Two small plastic boxes of a robot arm's data line need a home at the back of its foot, with a roof against rain. Every robot has one such holder, so we make ten a year.

Heights are from the underside of the arm's turning plate, downward; y is across, from the arm's axis.
- Foot: two upright plates, 7.94 mm thick, centred at y = ±31, with their rear edges in one plane. Each edge has M3 threads 78 and 90 mm down.
- Boxes: 25 mm deep, 46 wide, 31 high; and 21 deep, 46 wide, 16 high. They are stuck on one above the other, the larger below with its leads leaving downward, and weigh 45 g together.
- Screw heads under the turning plate sweep round 3 mm below it, and the arm's loop of leads also passes there.

People will brush against it.

With 45 g to carry, what matters is the roof and the space above it. One folded angle gives a back wall and a roof, from 1.9 mm 5052-H32, laser-cut, tumbled, bent once and anodised.

The roof's top lies 28.6 mm below the turning plate, and so 25.6 mm below the sweeping screw heads. Hands come here, and a finger needs 25 mm so as not to be crushed: 20 mm higher, the roof would still clear the heads by 5.6 mm, but would make a finger trap. The roof reaches out 47 mm, some 20 mm past the deeper box, and drips fall clear of boxes and plugs. Its two outer corners are rounded to 12 mm, since hands and leads will brush them. Sharp cut edges would cut hands and chafe the leads, so the flat blank is tumbled until they are broken by 0.3 mm, before it is bent.

The wall is 69 mm high, with four 3.4 mm screw holes. The two boxes take 47 mm under the roof, and reach down between the upper two screws; stuck on in the middle, they stay 5 mm clear of the heads, and a key still gets in. At 72 mm wide it covers both foot plates with 1 mm over on each side.

The part in OpenSCAD (millimetres):

```openscad
// Shelf. z is the height above the ground, with the turning plate's underside at WAIST_Z = 743.65; x = 0 is the plane of the foot plates' rear edges, and the roof reaches toward -x.

$fn = 96;
eps = 0.01;

SKIN = 1.9;
SLAB = 6.35;
THICK = 7.94;
BEND_R = 2;
CLEAR_3 = 3.4;
SHOULDER_Z = 777;
LARGE_SIDE = 54;
WAIST_Z = SHOULDER_Z - LARGE_SIDE / 2 - SLAB;
SHELF_SCREWS_Z = [WAIST_Z - 78, WAIST_Z - 90];
SHELF_Z = [646, 715];  // leaves a finger its 25 mm between the roof and the screw heads that sweep over it
SHELF_REACH = 47;
SHELF_CORNER = 12;
CHEEK_Y = LARGE_SIDE / 2 + THICK / 2;
SHELF_HALF_WIDTH = CHEEK_Y + 5;

function arc(centre, r, from, to, steps = $fn / 4) =
    [for (i = [0:steps])
        let (a = from + (to - from) * i / steps)
        centre + r * [cos(a), sin(a)]];

// The section of the bent sheet, as (x, z)
module band() {
    bend = [-SKIN - BEND_R, SHELF_Z[1] - SKIN - BEND_R];
    polygon(concat(
        [[0, SHELF_Z[0]]],
        arc(bend, BEND_R + SKIN, 0, 90),
        [[-SHELF_REACH, SHELF_Z[1]], [-SHELF_REACH, SHELF_Z[1] - SKIN]],
        arc(bend, BEND_R, 90, 0),
        [[-SKIN, SHELF_Z[0]]]
    ));
}

// Rounds the roof's free corner on the -y side
module corner_cutter() {
    translate([-SHELF_REACH, -SHELF_HALF_WIDTH, SHELF_Z[1] - SKIN - 1])
        linear_extrude(SKIN + 2)
            difference() {
                translate([-1, -1]) square(SHELF_CORNER + 1);
                translate([SHELF_CORNER, SHELF_CORNER]) circle(SHELF_CORNER);
            }
}

module shelf_holes() {
    for (y = [-CHEEK_Y, CHEEK_Y], z = SHELF_SCREWS_Z)
        translate([-SKIN - eps, y, z])
            rotate([0, 90, 0])
                cylinder(d = CLEAR_3, h = SKIN + 2 * eps);
}

// The flat blank is tumbled before it is bent, which breaks its cut edges by 0.3; the break isn't drawn
module shelf() {
    difference() {
        rotate([90, 0, 0])
            linear_extrude(2 * SHELF_HALF_WIDTH, center = true)
                band();
        corner_cutter();
        mirror([0, 1, 0]) corner_cutter();
        shelf_holes();
    }
}

shelf();
```
